Behind a vacuum robot's wheel motor, a magnet spins over a sensor board. It needs a cover against dust and hair, which must also take the strain of six moving wires. Datum: motor axis on the board's top; x toward the connector; mm.

- Magnet 9 across, from z 2 to 4.5; shaft end at 4.8.
- Two posts, 2 across and 4 high, at (−5.4, ±6.2). They alone hold the cover.
- Board radius 11.5.
- Connector body starts at x 6.2. Its plug is 8 high.
- Wires: 1.1 across, at y ±1, ±3 and ±5. They leave the plug upward at x 8.45, bend at radius 3.3 and run toward −x. The arm's swing moves them, and no bending may reach the crimps.
- Free height: 13.5.
- 400,000 a year, fitted by hand.

Two jobs go into one moulding: a hood and a wire clamp. PA6 is tough enough for press fits and for wires pushed into slots.

The hood is 12 mm in radius and 6.5 mm high with a 1 mm roof, which leaves 0.7 mm over the shaft's end. It is cut flat at x 6, just clear of the connector. Inside, two thick spots hold hexagonal holes, 1.92 mm across flats. Each grips its round post along six lines, so it presses on by hand force and tolerates scatter better than a round hole.

A comb stands on the roof, from x 3.1 to 4.9. Wires that leave the plug at 8 mm and bend at 3.3 mm arrive at 11.3 mm, so the slots hold them at that height. They are 1 mm wide for 1.1 mm wires, which pinches them, and flare at the top for laying in. Movement then bends the wires behind the comb. At 12.4 mm the comb stays inside the free height.

The model, in FreeCAD:

```python
"""Encoder cover. It stands on the board, shuts the magnet in, and pinches the six wires in a comb, so that they bend behind it and not at their crimps."""

import math
import FreeCAD as App
import Part
from FreeCAD import Vector


def polar(centre, radius, angle):
    return centre[0] + radius * math.cos(math.radians(angle)), centre[1] + radius * math.sin(math.radians(angle))


def bearing(a, b):
    return math.degrees(math.atan2(b[1] - a[1], b[0] - a[0]))


def ways(count):
    """The places of a plug's poles from its middle."""
    return [(k - (count - 1) / 2) * WAY for k in range(count)]


DRAFT, INSIDE_R = 0.6, 0.6
ENCODER_R = 12
ENCODER_WALL = 1
POSTS = [(-5.4, way * 6.2) for way in (-1, 1)]
POST_D = 2
POST_BOSS_R = 1.9
POST_GRIP = 0.08
HOOD_X, HOOD_H = 6, 6.5  # the encoder cover's flat side and its height
WAY = 2
BOARD_WAYS = 6
PLUG_TOP = 8
WIRE_D, WIRE_BEND = 1.1, 3.3
COMB_X, COMB_SLOT, COMB_WIRE, COMB_TOP = (3.1, 4.9), 1, PLUG_TOP + WIRE_BEND, 12.4  # on the encoder's cover; heights over the board


def draft(height):
    """How far a drafted side leans over a height."""
    return height * math.tan(math.radians(DRAFT))


def shape(points):
    """A polygon's face."""
    points = [Vector(*point) for point in points]
    return Part.Face(Part.makePolygon(points + points[:1]))


def disc(radius, height):
    """A round body that narrows upward from z = 0."""
    return Part.makeCone(radius, radius - draft(height), height)


def pane(xs, ys, z0, z1):
    """A rectangular body that narrows from z0 toward z1."""
    lean = draft(z1 - z0)
    # a wedge narrows along its y, so it is drawn lying and then stood up
    body = Part.makeWedge(xs[0], z0, -ys[1], -ys[1] + lean, xs[0] + lean,
                          xs[1], z1, -ys[0], -ys[0] - lean, xs[1] - lean)
    return body.rotated(Vector(0, 0, 0), Vector(1, 0, 0), 90)


def tie(centre, radius, way, reach, height):
    """A boss that runs on into the wall beside it. It widens upward from z = 0."""
    top = radius + draft(height)
    nose = Part.makeCone(radius, top, height, Vector(0, 0, 0), Vector(0, 0, 1), 180)
    web = shape([(-radius, 0, 0), (radius, 0, 0), (top, 0, height), (-top, 0, height)]).extrude(Vector(0, -reach, 0))
    return nose.fuse(web).rotated(Vector(0, 0, 0), Vector(0, 0, 1), way + 90).translated(Vector(*centre, 0))


def lead_in(centre, d, z, way, size=0.3):
    """The chamfer at the mouth z of a hole that runs toward way, 1 or -1."""
    return Part.makeCone(d / 2 + size, d / 2 - 0.2, size + 0.2, Vector(*centre, z), Vector(0, 0, way))


def hexagon(centre, flats):
    corner_r = flats / 2 / math.cos(math.radians(30))
    return shape([(*polar(centre, corner_r, 60 * k), 0) for k in range(6)])


def hood_room():
    """The room of magnet and parts under the encoder's cover, and the hexagonal holes that grip the posts."""
    height = HOOD_H - ENCODER_WALL
    inside = disc(ENCODER_R - ENCODER_WALL, height).common(pane((-ENCODER_R, HOOD_X - 0.9), (-ENCODER_R, ENCODER_R), 0, height))
    for at in POSTS:
        inside = inside.cut(tie(at, POST_BOSS_R, bearing((0, 0), at), 4, height))
    holes = [hexagon(at, POST_D - POST_GRIP).extrude(Vector(0, 0, height)).fuse(lead_in(at, POST_D, 0, 1)) for at in POSTS]
    return [inside, *holes]


cover = disc(ENCODER_R, HOOD_H).common(pane((-ENCODER_R - 1, HOOD_X), (-ENCODER_R - 1, ENCODER_R + 1), 0, HOOD_H))
cover = cover.makeFillet(INSIDE_R, [e for e in cover.Edges if e.CenterOfMass.z > HOOD_H - 0.01])
for room in hood_room():
    cover = cover.cut(room)

slots = ways(BOARD_WAYS)
comb = pane(COMB_X, (slots[0] - WAY, slots[-1] + WAY), HOOD_H, COMB_TOP)
slot = shape([
    (COMB_X[0], -COMB_SLOT / 2, COMB_WIRE - WIRE_D / 2),
    (COMB_X[0], COMB_SLOT / 2, COMB_WIRE - WIRE_D / 2),
    (COMB_X[0], COMB_SLOT / 2, COMB_TOP - 0.4),
    (COMB_X[0], COMB_SLOT / 2 + 0.25, COMB_TOP),
    (COMB_X[0], -COMB_SLOT / 2 - 0.25, COMB_TOP),
    (COMB_X[0], -COMB_SLOT / 2, COMB_TOP - 0.4),
]).extrude(Vector(COMB_X[1] - COMB_X[0], 0, 0))
for y in slots:
    comb = comb.cut(slot.translated(Vector(0, y, 0)))

result = cover.fuse(comb).removeSplitter()
Part.show(result)
```
